Copper pins bring up to 200 A at 12 V through the earthed steel baseplate of a vacuum coater. Each pin has a collar that is drawn up against the plate from below, with an O-ring between them. Something must keep collar and plate apart, electrically and by a fixed distance.

- The O-ring is 15 x 2.5 mm and lies round the pin. It should be squeezed by 20 to 28%.
- The collar is 24 mm in diameter, with its upper edge broken by 0.3 mm.
- Three of the pins stand in a row, 26 mm apart.
- An M12 nut above the plate draws the pin up with 1.5 N m, about 1.5/(0.15 x 0.012) = 830 N, and that load stays on for years.
- The pins are water cooled and are expected to stay under 70 °C, which is still to be tested.
- This side of the O-ring is in room air.
- Yearly need: 160.

This ring does two jobs at once: it insulates, and its height sets the seal's squeeze. At 1.9 mm the O-ring is pressed by (2.5 - 1.9)/2.5 = 24%, and the nut can't change that once the collar is seated.

The bore is 21.4 mm. The free O-ring measures 20 mm outside and needs room to spread when flattened. The outside is 25 mm, half a millimetre beyond the collar all round, so that bare copper doesn't end flush with the gap to the plate. Neighbours 26 mm apart still clear each other by 1 mm.

The collar bears on a ring from 21.4 to 23.4 mm, some 70 mm². If the O-ring carried nothing, that would be 830/70 = 12 MPa. PTFE would creep under it and the squeeze would grow; PEEK holds its height. The rings are turned from rod.

The part in build123d (millimetres):

```python
"""Pin spacer. Insulates the pin's collar and sets the squeeze of its O-ring."""

from build123d import *

PIN_BODY_D = 24
PIN_SPACER = (21.4, 1.9)


def outline(*corners):
    """A polygon of (x, y) corners; (x, y, r) is rounded."""
    with BuildSketch() as sketch:
        Polygon(*[c[:2] for c in corners], align=None)
        for x, y, r in (c for c in corners if len(c) == 3):
            fillet(sketch.vertices().sort_by_distance((x, y, 0))[0], r)
    return sketch.sketch


def turned(*profile, on=Plane.XY, mode=Mode.ADD):
    """A profile of (radius, z), revolved."""
    revolve(on.location * (Plane.XZ * outline(*profile)), Axis(on.origin, on.z_dir), mode=mode)


def ring(inner, outer, z0, z1, mode=Mode.ADD):
    turned((inner / 2, z0), (outer / 2, z0), (outer / 2, z1), (inner / 2, z1), mode=mode)


with BuildPart() as spacer:
    ring(PIN_SPACER[0], PIN_BODY_D + 1, 0, PIN_SPACER[1])

result = spacer.part
```
